A 380 V breaker is screwed flat against a panel that may be metal. Twelve live screw heads sit in 7.6 mm wells in the back of its moulded base, the shallowest 2.5 mm below the surface. We need something that closes all the wells and insulates them from the panel.

Measure from the centre of the back, which is 119 mm wide and 213 mm high. The outermost wells are at 43.5 mm to each side and 90 mm up and down. Four 4.6 mm panel-screw holes at ±29, ±100.5 mm must stay open. Two blind moulding pockets, 5.5 mm wide and 9 mm high, also open in the back at 0, ±99 mm. The base can be recessed up to 1.2 mm to suit, and nothing may stand proud of it. Indoor, dry air; 6 kV impulse. 100,000 a year.

One sheet over all twelve wells is quicker to fit than twelve plugs, and none can be forgotten. Vulcanised fibre insulates, takes glue and die cuts cleanly, so a plain rectangle with 3 mm corners is enough.

The length is a compromise. At 194 mm the ends stand 97 mm from the centre, about 1.2 mm short of the panel-screw holes. That leaves 97 - 90 - 3.8 = 3.2 mm of glued margin beyond the end wells. The width of 108 mm gives 6.7 mm at the sides.

A thickness of 1 mm would lie flush in the base's recess, drawn 1 mm deep, only without glue. With about 0.1 mm of glue and as much again for the fibre's tolerance, it stands up to 0.2 mm proud, so the recess must be made 1.2 mm deep before the base is moulded. That leaves at least 2.5 - 1.2 = 1.3 mm of air over the shallowest head. The short end margins depend on a continuous glue line, so the 6 kV test must include them. Each end of the sheet also crosses a moulding pocket, which breaks the glue line for 5.5 mm; the nearest well is over 8 mm from it, so the 3.2 mm margins remain the shortest.

The model, in CadQuery:

```python
"""Rear sheet."""

import cadquery as cq

REAR_SHEET = (108, 194, 1)


def sheet(w, l, t, r):
    return cq.Workplane("XY").rect(w, l).extrude(t).edges("|Z").fillet(r)


result = sheet(*REAR_SHEET, 3)
```
